This part joins the hinge of an aircraft's front left arm to the pod that carries the motor. The motor's leads run inside it.

Distances run outward from the hinge's joint face; angles are seen from the motor's end.
- Hinge socket: bore 25.1 mm, from 11 to 46 mm. It has two opposite 4.1 mm cross holes at 34 mm, whose line stands 9° anticlockwise from upright.
- Pod socket: bore 25.1 mm, from 244 to 277 mm, with like holes at 258 mm, 2° clockwise from upright.
- These angles set the hinge's roll and the rotor's lean, and must not depend on the fitter.
- Load: 54 N upward at 302 mm, and 1.5 N m of motor torque.
- The leads lie in a twist 18.2 mm across, from 76 to 232 mm, and are gathered to 8 mm at the cross holes. They must not chafe or short.
- Rain. 300 a year.

The sockets fix the outside at 25 mm and the length at 277 - 11 = 266 mm. The wall and the material are left to choose.

A bore of 22 mm lets the leads' twist move freely and leaves a 1.5 mm wall. The worst bending is at the hinge socket's mouth: 54 N x 256 mm = 13.8 N m. The section's 614 mm³ turn that into 22 MPa.

Phenolic laminate bears this; the cross holes raise it locally and need a load test. It does not conduct if a lead is ever bared. It is limber, though: with a modulus of 7 GPa the rotor rises by about 6 mm at full thrust. That is the price of the material, and must be tested in flight.

Stock tube is sawn to length and drilled in a jig. The two pairs of 4.1 mm holes, 23 mm from one end and 19 mm from the other, are turned 11° against each other. Rivets through them set roll and lean without any measuring at assembly. Their tails leave about 16 mm of the bore free. That is too little for the twist, but they stand beyond its ends, where the gathered leads pass between them.

The model, in CadQuery:

```python
"""Left arm tube."""

import cadquery as cq

ARM_LENGTH = 302
HINGE_ROLL = 9
CANT = 2  # each rotor leans about its tube, so that its thrust helps its torque to turn the aircraft
CORNERS = [(-1, -1), (1, -1), (1, 1), (-1, 1)]
TUBE_START = 11
SLEEVE_RIVET = 34
TUBE_D = 25
TUBE_BORE = 22
RIVET_HOLE = 4.1
POD_TUBE_END = -25
POD_RIVET = -44


def rivet_drilling(x, d, roll=0):
    return (
        cq.Workplane("XY", origin=(x, 0, 0))
        .circle(RIVET_HOLE / 2)
        .extrude(d / 2, both=True)
        .rotate((0, 0, 0), (1, 0, 0), roll)
    )


TUBE_END = ARM_LENGTH + POD_TUBE_END


def tube_drilling(corner):
    """Each corner has a tube of its own, whose rivet holes give the hinge its roll and the pod its cant."""
    sx, sy = corner
    return rivet_drilling(SLEEVE_RIVET, TUBE_D, -sy * HINGE_ROLL).add(
        rivet_drilling(ARM_LENGTH + POD_RIVET, TUBE_D, -sx * sy * CANT)
    )


corner = CORNERS[0]

tube = (
    cq.Workplane("YZ")
    .workplane(offset=TUBE_START)
    .circle(TUBE_D / 2)
    .circle(TUBE_BORE / 2)
    .extrude(TUBE_END - TUBE_START)
)
for hole in tube_drilling(corner).vals():
    tube = tube.cut(cq.Workplane(obj=hole))

result = tube
```
